An 8.5 kg battery slides out of a robot's nose on telescopic slides, and this piece closes the opening and draws the battery with it. From the middle of the opening, 232 wide and 154 high, the hull's M5 nuts sit at (±127, ±65) mm, and the battery's M6 threads at (±70, ±50), where the screws also hold two handles. The deck's rim hangs in front, 81.6 mm above the middle, and the piece must pass beneath it; jolts load the battery with 250 N forward, on grass and in dust, and ten are built a year.

A flat lid does this, laser-cut from 3.04 mm S235 and powder-coated like a hull panel.

It is 274 mm wide and 166 high, with 6 mm corners. It overlaps the opening by 21 mm at the sides, where the screws are, and by 10 mm below. Above it overlaps by only 2 mm, because its top edge at 79 mm must pass under the rim at 81.6.

That leaves 2.6 mm, and the lid needs it. The rim stands 49 mm out from its bend, so one degree there moves it by 0.85 mm, and the lid's own holes let it sit 0.5 mm high; if it fouls the rim, the battery can't come out. Together they take 1.35 mm. An overlap of 4 mm would leave only 0.6 mm under the rim; with 2 mm of overlap, 1.25 mm stays free for the paint. A lid that sits 0.5 mm low still overlaps by 1.5 mm.

The battery pulls at ±70 mm and the hull holds at ±127. Half of 250 N over 57 mm is 7.1 N·m, on 152 mm of height net of holes: 30 MPa.

The slides decide where the battery goes, so the lid has to follow. Its M5 holes are 6 mm and its M6 holes 7 mm, which lets it settle on the hull without forcing the slides. Four screws hold it shut.

CAD program (build123d, mm):

```python
"""Front hatch, where it sits on the robot: x points forward, y left and z up. The middle of the opening, on the hull's outer face, is at (332, 0, 285)."""

from collections import namedtuple
from build123d import *

UP = (0, 0, 1)
FORE = (1, 0, 0)


def spot(x, y, z, way=UP):
    return Location(Plane((x, y, z), z_dir=way))


def sunk(spots, depth):
    return [s * Pos(0, 0, -depth) for s in spots]


def moved(frame, spots):
    return [frame * s for s in spots]


def pair(size):
    return (-size, size)


CLEAR = {3: 3.4, 4: 4.5, 5: 5.5, 6: 6.6, 8: 9, 10: 11}
SKIN_T = 3.04
HULL_FRONT = 332
Hatch = namedtuple("Hatch", "x way window plate screws")  # window and plate: from y to y, from z to z
FRONT_HATCH = Hatch(HULL_FRONT, FORE, (-116, 116, 208, 362), (-137, 137, 198, 364), [(y, z) for y in pair(127) for z in (220, 350)])  # its top edge passes 2.6 under the deck's rim
BATTERY_Z = 285
BATTERY = Pos(HULL_FRONT, 0, BATTERY_Z)
HANDLE_Y = 70
HANDLE_SPAN = 100
BATTERY_SCREWS = [spot(0, y, z, FORE) for y in pair(HANDLE_Y) for z in pair(HANDLE_SPAN / 2)]
HIGH = (Align.CENTER, Align.CENTER, Align.MAX)
CUT = Mode.SUBTRACT


def bore(spots, d, depth):
    with Locations(*spots):
        Cylinder(d / 2, depth, align=HIGH, mode=CUT)


def block(x0, x1, y0, y1, z0, z1, r=0, mode=Mode.ADD, plane=Plane.XY):
    with BuildSketch(plane.offset(z0)) as outline:
        with Locations(((x0 + x1) / 2, (y0 + y1) / 2)):
            RectangleRounded(x1 - x0, y1 - y0, r) if r else Rectangle(x1 - x0, y1 - y0)
    extrude(outline.sketch, z1 - z0, mode=mode)


def hatch_screws(hatch, out):
    return sunk([spot(hatch.x, y, z, hatch.way) for y, z in hatch.screws], -out)


with BuildPart() as hatch:
    block(*FRONT_HATCH.plate, HULL_FRONT, HULL_FRONT + SKIN_T, 6, plane=Plane.YZ)
    bore(hatch_screws(FRONT_HATCH, SKIN_T), CLEAR[5] + 0.5, SKIN_T)
    bore(moved(BATTERY, sunk(BATTERY_SCREWS, -SKIN_T)), CLEAR[6] + 0.4, SKIN_T)

result = hatch.part
```
